A 400 W servo motor drives a robot's roll axis by a toothed belt. Design the piece that carries the motor on the cast housing and lets a fitter set the belt's tension by moving the motor 2 mm either way.

Datum: the motor's nominal axis, with x along the belt. The housing offers a flat face with a 55 mm opening and four M5 threads at x = ±12, y = ±35.5 mm; the screws' heads are 8.5 mm across. The motor's flange is 60 mm square, with a 50 mm pilot 3 mm high and four holes for M4 screws on a 70 mm circle, at 45°. The motor weighs 1.7 kg and peaks at 3.8 N m on a pulley of 23.9 mm pitch radius. The piece stands in the open, among spatter and damp air. Make 400 a year.

The motor has to slide along the belt and then stay put. A flat plate with slots does this with the four screws that hold it anyway.

It is 5 mm mild steel, 60 × 88 mm, laser cut and zinc plated. The 50 mm hole is bored afterwards to fit the motor's pilot, which enters 3 of its 5 mm. Four M4 threads on the 70 mm circle take the motor's screws, so no nuts are needed behind the plate.

The four slots are 5.5 mm wide and let the plate move 2.5 mm each way along x. They lie above and below the motor: at 35.5 mm from the axis, an M5 head clears the 60 mm flange by 1.25 mm and can be tightened with the motor in place.

The peak belt pull is 3.8/0.0239 = 160 N. Shared by four clamped M5 screws, that is far too little to shift the plate.

The part in CadQuery (millimetres):

```python
"""J4 motor plate. The 400 W motor has the same flange, pilot and screw circle as the 200 W motor whose sizes are used here."""

import cadquery as cq

CLEAR = {3: 3.4, 4: 4.5, 5: 5.5, 6: 6.6, 8: 9, 10: 11, 12: 13.5, 16: 17.5}

SERVO_200 = {"pilot": 50, "circle": 70, "screw": 4}
J4_PLATE, J4_PLATE_SCREWS = (60, 88, 12), [(x, y) for x in (-12, 12) for y in (-35.5, 35.5)]
MOTOR_PLATE_T = 5
BELT_ADJUST = 5

width, height, radius = J4_PLATE
screws = J4_PLATE_SCREWS
d = 5

plate = (
    cq.Workplane("XY")
    .box(width, height, MOTOR_PLATE_T, centered=(True, True, False))
    .edges("|Z")
    .fillet(radius)
    .faces(">Z")
    .workplane(origin=(0, 0, MOTOR_PLATE_T))
    .hole(SERVO_200["pilot"])
    .faces(">Z")
    .workplane(origin=(0, 0, MOTOR_PLATE_T))
    .polarArray(SERVO_200["circle"] / 2, 45, 360, 4)
    .hole(SERVO_200["screw"])
    .faces(">Z")
    .workplane(origin=(0, 0, MOTOR_PLATE_T))
    .pushPoints(screws)
    .slot2D(BELT_ADJUST + CLEAR[d], CLEAR[d])
    .cutThruAll()
)

result = plate
```
